An opening in the side of a circuit breaker lets an add-on module reach the trip lever. When no module is fitted, this part closes it. The datum is the opening's centre on the side face.
- Opening: 12 mm long towards the rail, 5 mm high, square-edged, ending 2.8 mm behind the side face
- Round it, a recess 15.2 x 7.2 mm with round ends, 0.75 mm deep
- The next breaker lies against the side face, so nothing may stand proud
- Behind the opening a lever swings within 5.2 mm either side of the centre, from 3.4 mm behind the side face; elsewhere moving parts start at 4.7 mm
- Live parts inside: finger-safe to IP20, flame-retardant
- Pushed in by hand or machine as the last step; removed with a small screwdriver, supply off
- 2,000,000 a year

The plug must sit flush, hold by itself and still come out with a screwdriver. A 0.75 mm plate, 15.05 x 7.05 mm, fills the recess. Two legs at the ends of the opening snap behind its inner edge, which leaves the middle free for the lever.

Each leg is 0.5 mm thick and 2.4 mm wide, and its barb catches 0.3 mm. Over the 2.25 mm from plate to barb, pushing it in strains the leg by 1.5 × 0.5 × 0.3/2.25² = 4.4%. Polypropylene takes that; a glass-filled polyamide would crack. The barb's holding face slopes, so prying lets it slip back out.

The pry notch is at the rail end. It stops 6.5 mm from the centre, 0.5 mm short of the opening, so the port stays fully covered. The part is injection moulded in a flame-retardant grade, with a slide for each barb.

CAD program (OpenSCAD, mm):

```openscad
// Port plug.

$fn = 96;
eps = 0.01;

SIDE = 9;  // half of an 18 mm module
PORT_SIZE = [15.2, 7.2];
PORT_OPENING = [12, 5];
PORT_COLLAR = 6.2;
PLUG_T = 0.75;
PLUG_LEG = 0.5;
BARB = 0.3;
CHAMFER = 0.25;

x = PORT_OPENING[0] / 2 - 0.05;
barb = PORT_COLLAR - SIDE + 0.05;

end_r = (PORT_SIZE[1] - 0.15) / 2;
end_x = (PORT_SIZE[0] - 0.15) / 2 - end_r;
notch_r = 1.3;
notch_x = PORT_SIZE[0] / 2 + 0.2;
corner_r = 0.6;

// Centre of the rounding that touches both the plate's end and the notch
span = notch_x - end_x;
along = (span^2 + (end_r - corner_r)^2 - (notch_r + corner_r)^2) / (2 * span);
corner = [end_x + along, sqrt((end_r - corner_r)^2 - along^2)];

// A disc under z = 0 with a chamfered top edge
module disc(r) {
    translate([0, 0, -PLUG_T]) cylinder(r = r, h = PLUG_T - CHAMFER);
    translate([0, 0, -CHAMFER]) cylinder(r1 = r, r2 = r - CHAMFER, h = CHAMFER);
}

module pry_notch() {
    translate([notch_x, 0, 0]) {
        translate([0, 0, -PLUG_T - eps]) cylinder(r = notch_r, h = PLUG_T + 2 * eps);
        translate([0, 0, -CHAMFER])
            cylinder(r1 = notch_r, r2 = notch_r + CHAMFER + eps, h = CHAMFER + eps);
    }
}

// The sharp corner beside the notch, between the rounding's two tangent points
module sharp_corner() {
    to_end = corner - [end_x, 0];
    to_notch = [notch_x, 0] - corner;
    reach = 2.5 * corner_r;
    translate([0, 0, -PLUG_T - eps])
        linear_extrude(PLUG_T + 2 * eps)
            polygon([
                corner,
                corner + reach * to_notch / norm(to_notch),
                corner + reach * to_end / norm(to_end)
            ]);
}

module plate() {
    difference() {
        hull()
            for (side = [-1, 1])
                translate([side * end_x, 0, 0]) disc(end_r);
        pry_notch();
        for (m = [0, 1])
            mirror([0, m, 0]) sharp_corner();
    }
    for (side = [-1, 1])
        translate([corner[0], side * corner[1], 0]) disc(corner_r);
}

module snap_leg() {
    rotate([90, 0, 0])
        linear_extrude(2.4, center = true)
            polygon([
                [x - PLUG_LEG, -PLUG_T + eps],
                [x, -PLUG_T + eps],
                [x, barb],
                [x + BARB + 0.05, barb - 0.25],
                [x - 0.1, barb - 1.15],
                [x - PLUG_LEG, barb - 1.15]
            ]);
}

union() {
    plate();
    // snap legs
    for (m = [0, 1])
        mirror([m, 0, 0]) snap_leg();
}
```
